- Seats a size 15 ball rail across its foot on a grooved barrel, and lines it up.
- Heights are from the barrel's axis, widths from its middle plane.
- Barrel: two ribs with tops at height 20, each from 4.8 to 9.8 out, and a groove between them.
- Rail: 15 wide, foot at height 22, to be lined up by its rear side at 7.5.
- Eight nuts in the groove, 60 apart, the middle two 30 either side of centre. Each has a neck 28 x 8.5 with round ends, standing up to height 21.6.
- Each rail screw pulls 2,500 N through the joint.
- Ball blocks pass above height 26.3.
- End caps stand 456 apart.
- Rated load 3,100 N with 50 N m of roll, at -10 to +80 °C.
- 2,000 a year.

Extrusion gives the long, thin shape cheaply, but its thickness and shoulder would vary too much for a ball rail. So the 6061-T6 profile comes with 0.3 mm of stock, and seat and shoulder are milled in one pass.

The plate is 2 mm thick, from the ribs to the rail's foot. The shoulder at the rear is 1.5 mm wide and 1.2 high. It touches the rail's side and stays 3.1 mm below the blocks.

Eight slots of 28.4 x 8.6 mm drop over the nuts' necks, with 0.1 mm of play across. They locate the adapter on the barrel, so it needs no screws of its own. They are milled in the same set-up as the shoulder, so the rail runs true to the nuts. Beside each slot, 2.7 mm of rib still carries the rail on either side. Over the slot's 28.4 mm that is 153 mm², or 16 MPa under 2,500 N. A length of 455 mm lets it drop in between the caps.

The model, in CadQuery:

```python
"""Rail adapter. Lies on the dovetail's two ribs, located by the nuts' necks, and seats the rail's whole foot against a shoulder."""

import cadquery as cq

STROKE = 300
DEAD_LENGTH = 100  # end face to the middle of the carrier at the end of the stroke
CAP_LENGTH = 22
BARREL_LENGTH = STROKE + 2 * (DEAD_LENGTH - CAP_LENGTH)
SIDE_FACE = 20
GUIDE_LENGTH = BARREL_LENGTH - 1  # sawn profiles that go in between the end caps
ADAPTER_TOP = 22
DATUM_WIDTH = 1.5
DATUM_HEIGHT = 1.2
NUT_PLAY = 0.1
NUT_END_PLAY = 0.4
NUT_NECK_LENGTH = 28
NUT_NECK_WIDTH = 8.5
BALL_RAIL = 15
BALL_RAIL_PITCH = 60
RAIL_SCREWS = [BALL_RAIL_PITCH * (k - 3.5) for k in range(8)]

side, back, top = BALL_RAIL / 2, BALL_RAIL / 2 + DATUM_WIDTH, ADAPTER_TOP + DATUM_HEIGHT

adapter = (
    cq.Workplane("YZ")
    .polyline([(-side, SIDE_FACE), (back, SIDE_FACE), (back, top), (side, top), (side, ADAPTER_TOP), (-side, ADAPTER_TOP)])
    .close()
    .extrude(GUIDE_LENGTH / 2, both=True)
    .edges("|X and >Y")
    .fillet(0.4)
)

necks = (
    cq.Workplane("XY", origin=(0, 0, ADAPTER_TOP))
    .pushPoints([(x, 0) for x in RAIL_SCREWS])
    .slot2D(NUT_NECK_LENGTH + NUT_END_PLAY, NUT_NECK_WIDTH + NUT_PLAY)
    .extrude(SIDE_FACE - ADAPTER_TOP)
)

result = adapter.cut(necks)
```
